Two packs, 2.6 kg each, are strapped down on a drone's metal plate. They need something soft under them, so that vibration and a 3 g landing do not bruise the cells. Two identical supports share the work, one in the front half and one in the rear.

Datum: the plate's centre, x across, y toward the support. The packs cover x = ±92 and y = ±103.5. The plate has a window up to y = 40, screw heads from y = 71 on, and strap slots from x = ±90.7 outward. Two M4 button heads, 7.6 mm across and 2.2 mm high, stand in between at (±50, 50) and must never touch a pack. Nor may two aluminium humps of the frame, which rise 3 mm above the plate under the packs, from y = 75 on. Each support carries 77 N at 3 g, plus the pull of the straps. Make 240 a year.

The job is to spread 77 N softly and to hold the packs off the screw heads and the humps. A flat strip of foam does both; it is laser-cut from sheet and stuck to the plate.

It is 180 mm long, just inside the strap slots, and 26 mm wide. Centred at y = 55 it covers 42 to 68 mm, between the window and the next screw heads. With its holes taken off, that is about 4,550 mm², so a 3 g landing presses with only 17 kPa.

The thickness is 5 mm. That leaves 2.8 mm above the 2.2 mm screw heads, but only 2 mm above the 3 mm humps, for the foam to give before a pack could touch metal.

"Foam" alone is not enough on the order: a soft upholstery foam goes nearly flat under 17 kPa. It must be a closed-cell sheet that takes at least 35 kPa to squeeze by a quarter. On this area that is 159 N, the landing's 77 N and some 80 N from the straps, and the strip then gives no more than 1.25 mm.

Two 9 mm holes clear the heads by 0.7 mm all round. They lie 5 mm off the strip's middle line, so the same piece serves the other half when it is turned round. The corners are rounded 5 mm.

The part in build123d (millimetres):

```python
"""Battery pad, about the middle of its underside, which lies at (0, 55) on the plate."""

from build123d import *

WINDOW_R = 5
PAD_SIZE, PAD_Y, PAD_HOLE = (180, 26, 5), 55, 9
PAYLOAD_SQUARE = 100  # four M4 on a square


def corners(size, at=(0, 0)):
    return [(at[0] + sx * size[0] / 2, at[1] + sy * size[1] / 2) for sx in (-1, 1) for sy in (-1, 1)]


PAYLOAD_HOLES = corners((PAYLOAD_SQUARE, PAYLOAD_SQUARE))

with BuildPart() as pad:
    with BuildSketch():
        RectangleRounded(*PAD_SIZE[:2], WINDOW_R)
        with Locations(*[(x, y - PAD_Y) for x, y in PAYLOAD_HOLES if y > 0]):
            Circle(PAD_HOLE / 2, mode=Mode.SUBTRACT)
    extrude(amount=PAD_SIZE[2])

result = pad.part
```
